- Two of these go into each pallet changer, 80 a year. Each is the lower edge member of a wall that grips a load from one side and is held only at its rear.
- Datum: the rear face of the wall's upright front post. The thick root plate that holds the wall begins 1172 behind it.
- The wall's frame is 60 deep, and a sheet skin is welded along one side. The post is 60 deep too.
- Nothing else lies within 100 above the wall's lower edge.
- Load: this member's share of a full grip is about 0.9 kN m of bending at the root, across the 60 depth, 400,000 times.
- The wall is carried sideways and lifted, so mass counts. Dry hall; painted.

The member is bent across the wall's depth and should be light, so I use hollow section: 60 x 60 x 4 in S355, sawn 1172 long to butt between post and root plate.

The depth of 60 is given by the frame. A height of 60 puts more steel into the two walls that carry the bending, and gives the lower edge a broad face against knocks. The section modulus is about 14.5 cm³, so 0.9 kN m makes 62 MPa at the root.

Against yield that is little, but it returns at every grip and acts at a weld. The 4 mm wall keeps it low, and is thick enough to be bevelled and welded right through to the root plate.

Both ends are welded shut. A 6 mm hole in the underside, at mid-length, lets hot gas out during welding and any water afterwards.

CAD program (OpenSCAD, mm):

```openscad
// Wall bottom tube.

$fn = 96;

VENT_D = 6;
WALL_FRONT = -112;
WALL_REAR = 1135;
RIB_W = 60;
RIB_H = 50;
SILL_H = 60;
EDGE_TUBE_WALL = 4;
ROOT_T = 25;
ROOT_Y = WALL_REAR - ROOT_T;
RIB_Y = WALL_FRONT + RIB_H;

eps = 0.01;

module rounded_rectangle(w, h, r) {
    offset(r = r)
        square([w - 2 * r, h - 2 * r], center = true);
}

// A cold-formed hollow section to EN 10219.
module box_section(w, h, wall) {
    difference() {
        rounded_rectangle(w, h, 2 * wall);
        rounded_rectangle(w - 2 * wall, h - 2 * wall, wall);
    }
}

EDGE_TUBE_L = ROOT_Y - RIB_Y;
w = RIB_W;
h = SILL_H;
wall = EDGE_TUBE_WALL;
length = EDGE_TUBE_L;

difference() {
    rotate([90, 0, 90])
        linear_extrude(length)
            box_section(w, h, wall);
    translate([length / 2, 0, -h / 2 - eps])
        cylinder(d = VENT_D, h = h / 2 + eps);
}
```
